A powered wheel turns on a standing shaft with its motor inside. This part closes the hub's inner side and carries one of its two bearings. Distances z run along the shaft, outward from the vehicle's middle.

- Hub shell: mouth face at z 223, bore 120 mm, six M5 threads on a 68 mm radius; a gasket 0.5 mm thick when squeezed lies on the face.
- Bearing 6903 (17 × 30 × 7): z 212.5 to 219.5.
- Shaft seal 16 × 26 × 7: starts at z 205. The shaft is 16 mm there and 15 mm further in.
- A fixed shaft clamp ends at z 201.
- Inside, a fixed plug reaches down to z 223, and a fixed board of 54.2 mm radius starts at z 225.9.
- Bearing load: up to 450 N radial, at 136 rpm.
- Rain, mud and wet grass.
- 6,000 a year.

The bearing must run true to the shell's bore, and the fixed plug leaves little room. At 6,000 a year I die-cast the cover in A380. Face, spigot, bearing seat and seal seat are then turned in one chucking, so they share one axis.

The spigot is 119.94 mm for the 120 mm bore. The bearing seat is 0.01 mm under size, for a press fit, and the seal seat is 26 mm. The bearing sits against the step down to the seal's smaller bore.

The web is 3 mm thick and dished. Its inner floor lies at z 219.5, which leaves 3.5 mm to the plug. The spigot's inside radius of about 57 mm clears the board's edge.

Six lugs carry the screws outside the gasket's sealing ring. The nose ends at z 202.5, 1.5 mm from the clamp, and its 18 mm hole shields the seal from direct splashes. Powder coat covers the outside, with the seats masked.

The model, in CadQuery:

```python
"""Hub cover. Dished, so that it turns 3.5 clear of the Hall board's plug and lead."""

import cadquery as cq

SEAT = 0.01  # interference on the diameter under a bearing
WALL = 3
B6903 = (17, 30, 7, 21.2)
SPOKES = 6
CLAMP_END = 201
SEAL = (16, 26, 7)
SEAL_Z = 205
INNER_BEARING_Z = 212.5
SHELL_Z = 223
SHELL_BORE = 120
SHELL_R = 64
GASKET_T = 0.5
COVER_DISH = 3
LUG_R = 68
LUG_D = 12


def outline(corners):
    """A closed sketch through corners (a, b), or (a, b, radius) where they are rounded."""
    points = [corner[:2] for corner in corners]
    sketch = cq.Sketch().polygon(points + points[:1])
    for a, b, radius in (corner for corner in corners if len(corner) == 3):
        sketch = sketch.vertices(cq.selectors.NearestToPointSelector((a, b, 0))).fillet(radius).reset()
    return sketch


def turned(corners):
    """Revolves a half section (radius, z) about the Z axis."""
    return cq.Workplane("XZ").placeSketch(outline(corners)).revolve(360, (0, 0, 0), (0, 1, 0))


def lug_outline(shrink=0):
    """The screw lug that shell, gasket and cover share."""
    r = LUG_D / 2 - shrink
    return outline([(SHELL_BORE / 2 + 1, -r - 1), (LUG_R + r, -r, r - 0.2), (LUG_R + r, r, r - 0.2), (SHELL_BORE / 2 + 1, r + 1)])


stock = 0

face, back = SHELL_Z - GASKET_T + stock, SHELL_Z - GASKET_T - WALL
floor, nose = back + WALL - COVER_DISH, CLAMP_END + 1.5
spigot, bearing, seal, lean = SHELL_BORE / 2 - 0.03 + stock, (B6903[1] - SEAT) / 2 - stock, SEAL[1] / 2 - stock, 0.7 * stock

cover = turned([(9, nose), (16, nose, 1.5), (16.3, INNER_BEARING_Z - 3, 2), (18, INNER_BEARING_Z - 1, 2), (18.2, floor - WALL, 2), (58, floor - WALL, 3), (60, back), (SHELL_R - 0.2, back), (SHELL_R, face), (spigot, face),
                (spigot - lean, SHELL_Z + 2.5), (spigot - lean - 0.5, SHELL_Z + 3), (57, SHELL_Z + 3), (56.5, floor, 1.5), (bearing + 0.5, floor), (bearing, floor - 0.5),
                (bearing - lean, INNER_BEARING_Z + stock), (seal, INNER_BEARING_Z + stock), (seal - lean, SEAL_Z + stock), (9.2, SEAL_Z + stock)])

lug = (
    cq.Workplane("XY", origin=(0, 0, back))
    .placeSketch(lug_outline(0.2), lug_outline().moved(cq.Location((0, 0, face - back))))
    .loft()
)
screw_hole = turned([(0, back), (2.9, back), (2.7, face), (0, face)]).translate((LUG_R, 0, 0))

angles = [360 * k / SPOKES for k in range(SPOKES)]
for angle in angles:
    cover = cover.union(lug.rotate((0, 0, 0), (0, 0, 1), angle))
for angle in angles:
    cover = cover.cut(screw_hole.rotate((0, 0, 0), (0, 0, 1), angle))

result = cover
```
